- Gives half the lift of an underwater vehicle that works at 100 m: 5 to 6 kg net in fresh water, centred about 12 mm aft of the middle.
- Sits on a deck between two upright plates, 145 apart. Datum: middle of the deck line; y aft, z up.
- The plates' outline is 820 long and 125 high with R100 upper corners; the float should be flush with it, so that nets slide over.
- Each plate is 15 thick and has two openings, 215 × 39 with R10 corners, at y ±228, z 77.
- The inner plate also has a cable opening from y 28 to 100, z 41 to 91. Five leads enter there and run fore and aft along the deck.
- The plates shrink about 1 mm at the openings' outer ends in cold water.
- 40 a year, with no mould.

At 1.0 MPa the foam must be rigid and closed-cell: PVC of 0.3 g/cm³, routed half from each side and painted.

A solid block of this outline would be 14 litres and lift nearly 10 kg. I cut an arch 55 mm high out of the underside, with a crown 91 mm high in the middle. About 7.9 litres remain, and 7.9 × 0.7 gives 5.5 kg. The arch runs from y −365 to 330; the longer foot aft moves the lift back by the 12 mm asked for. It is also the cables' way, and its crown is no higher than the plate's opening, so no air stays trapped.

Four tenons, 12 mm long, hold the float without screws. They have 0.8 mm of play for paint and fit, and 2 mm at their outer ends for the shrinking plates. The body is 143.4 mm wide, 0.8 mm clear on each side.

The model, in CadQuery:

```python
"""Float. Rigid closed-cell PVC foam; four tenons hold it between cheek and side plate.

Here x runs aft and y up, from the middle of the deck line, and z across, from one side face of the body.
MORTISE_Z and CHEEK_WAY_Z count from the vehicle's underside, 207 below the deck line.
"""

import cadquery as cq

WIDTH, LENGTH, HEIGHT = 500, 820, 332
PLATE = 15
INSIDE = WIDTH / 2 - PLATE
NOSE_R = 100
DECK_TOP = 207
MORTISE_L, MORTISE_H, MORTISE_Y, MORTISE_Z, MORTISE_R = 215, 39, 228, 284, 10
CHEEK_X = 75
CHEEK_WAY_Z = 273
CHEEK_WAY_H = 50
FLOAT_PLAY, TENON_END_PLAY, TENON = 0.8, 2, 12  # room for the paint; more at the tenons' outer ends, as the plates shrink in cold water
FLOAT_W = INSIDE - CHEEK_X - PLATE - 2 * FLOAT_PLAY
ARCH_FRONT, ARCH_REAR, ARCH_H, CROWN_Y, ARCH_R = -365, 330, 55, 103, 15  # flooded arch that sets lift and trim
CROWN_H = CHEEK_WAY_Z + CHEEK_WAY_H / 2 - DECK_TOP  # no higher than its vent, so that it traps no air
SIDES = (1, -1)


def float_side():
    """The outline that floats and cheeks share with the top of the side plates."""
    height = HEIGHT - DECK_TOP
    return (
        cq.Sketch()
        .push([(0, height / 2)])
        .rect(LENGTH, height)
        .reset()
        .vertices(">Y")
        .fillet(NOSE_R)
        .reset()
    )


arch = (
    cq.Workplane("XY")
    .center((ARCH_FRONT + ARCH_REAR) / 2, 0)
    .rect(ARCH_REAR - ARCH_FRONT, 2 * ARCH_H)
    .extrude(FLOAT_W)
)
crown = cq.Workplane("XY").rect(2 * CROWN_Y, 2 * CROWN_H).extrude(FLOAT_W)

body = (
    cq.Workplane("XY")
    .placeSketch(float_side())
    .extrude(FLOAT_W)
    .cut(arch.union(crown))
    .edges("|Z")
    .edges(cq.selectors.BoxSelector((1 - LENGTH / 2, 1, 0), (LENGTH / 2 - 1, CROWN_H + 1, FLOAT_W)))
    .fillet(ARCH_R)
)

tenons = (
    cq.Workplane("XY", origin=(0, 0, -TENON))
    .pushPoints([(s * (MORTISE_Y - (TENON_END_PLAY - FLOAT_PLAY) / 2), MORTISE_Z - DECK_TOP) for s in SIDES])
    .rect(MORTISE_L - TENON_END_PLAY - FLOAT_PLAY, MORTISE_H - 2 * FLOAT_PLAY)
    .extrude(FLOAT_W + 2 * TENON)
    .edges("|Z")
    .fillet(MORTISE_R)
)

result = body.union(tenons)
```
